Each weeding tool has an arm that a spring pulls down and a stone can kick up by 35 degrees. This part carries the spring's lower bracket and stops the arm at the bottom. Positions are (rearward, up) from the arm's pivot, in mm.

- It is fixed to a saddle's side face, 8 mm off the tool's mid-plane, with M6 threads at (40, -23) and (40, -62).
- A bar's rear face lies at 30, from -48 to -18.
- The arm is a channel. At rest the underside of its web is 12.5 up and free from 93 to 166 rearward; its flange begins 14.5 off the mid-plane.
- The spring bracket needs M5 clearance holes at (125.8, -96.3) and (138, -58). It brings in up to 200 N at (194, -178), nearly straight up.
- The screw in the first of these holes also holds an 11 mm post on the plate's saddle side. At full swing the tool's stem, an 8 mm rod in the mid-plane, lands on this post and pushes it rearward and 21 degrees up, with up to about 500 N before the stem itself yields.
- At full swing the spring, 20 mm thick in the mid-plane, runs from (194, -178) to (140, 100).
- At rest the arm presses down with 8 N m.

Outdoors, 160 a year.

Everything lies in one plane beside the saddle, so a flat laser-cut plate can do it all. The room between saddle face and arm flange is 6.5 mm; a 4.76 mm sheet of 5052 leaves 1.7 mm of air.

From the two saddle screws the plate runs down and back, then sends a prong up into the channel. Its 18 mm wide top, from 122 to 140, meets the web between the obstacles. At rest it carries 8 / 0.131, about 61 N.

The prong's rear edge is set by the spring at full swing, and stays more than 7 mm clear of it. The front edge is at 30.5, half a millimetre behind the bar.

Under the notch between screws and prong, the plate is 32 mm deep. The full spring pull makes about 16 N m there, or 20 MPa. The stem's push acts 10.4 mm beside the plate's middle and bends this strip sideways, with 4.9 N m or 40 MPa. With twist and tension the strip sees about 75 MPa in all; 5052-H32 yields at about 190. The M6 holes are only 6.2 mm, to limit how far the plate can shift. Tumbling finishes it.

The model, in OpenSCAD:

```openscad
// Spring plate.

$fn = 96;

T_THIN = 1.52;
T_BULKHEAD = 4.76;
CLEAR_M5 = 5.5;
PROFILE = 30;
TOOL_SWING = 35;
ARM_Z = [-10, 14];
CLOSE_HOLE = 6.2;
PLATE_SCREWS = [[40, -23], [40, -62]];
STEM_X = 60;
STEM_D = 8;
STEM_TOP = 30;
STEM_RUN = 89;          // straight run from the top to the first bend
STEM_BEND = [-14, 30];  // angle, radius; + to the left
STEM_STOP = 85;
WEB_Z = ARM_Z[1] - T_THIN;
SPOOL_D = 11;
ANCHOR_BOLT = [138, -58];

function polar(centre, r, angle) = centre + r * [cos(angle), sin(angle)];

function unit(v) = v / norm(v);

// Points of the arc that rounds the corner at p, between its neighbours.
function corner(before, p, after, r) =
    let (
        a = unit(before - p),
        b = unit(after - p),
        half = acos(a * b) / 2,
        centre = p + unit(a + b) * r / sin(half),
        first = p + a * r / tan(half) - centre,
        start = atan2(first.y, first.x),
        turn = (180 - 2 * half) * sign(cross(b, a)),
        steps = ceil($fn * abs(turn) / 360) + 1
    )
    [for (i = [0:steps]) polar(centre, r, start + turn * i / steps)];

// A face through corners [x, y, radius].
module outline(points) {
    n = len(points);
    spots = [for (p = points) [p[0], p[1]]];
    polygon([
        for (k = [0:n - 1])
            each corner(spots[(k + n - 1) % n], spots[k], spots[(k + 1) % n], points[k][2])
    ]);
}

module holes(points, d) {
    for (p = points)
        translate(p) circle(d = d);
}

// Where the stem lands at full swing, far from the pivot.
function stop_post() =
    let (
        heading = -90,
        side = STEM_BEND[0] > 0 ? 90 : -90,
        end = polar([STEM_X, STEM_TOP], STEM_RUN, heading),
        centre = polar(end, STEM_BEND[1], heading + side),
        here = polar(centre, STEM_BEND[1], heading - side + STEM_BEND[0]),
        run = heading + STEM_BEND[0],
        beside = polar(polar(here, STEM_STOP, run), (STEM_D + SPOOL_D) / 2, run + 90)
    )
    polar([0, 0], norm(beside), atan2(beside.y, beside.x) + TOOL_SWING);

STOP_POST = stop_post();

front = PROFILE + 0.5;
top = -13;
low = -116;

linear_extrude(height = T_BULKHEAD)
    difference() {
        outline([
            [front, top, 3],
            [front, -80, 4],
            [47, -80, 4],
            [51, low, 8],
            [134, low, 8],
            [152, -42, 14],
            [140, WEB_Z, 3],
            [122, WEB_Z, 3],
            [106, -84, 6],
            [87, -84, 6],
            [74, top, 5]
        ]);
        holes(PLATE_SCREWS, CLOSE_HOLE);
        holes([STOP_POST, ANCHOR_BOLT], CLEAR_M5);
    }
```
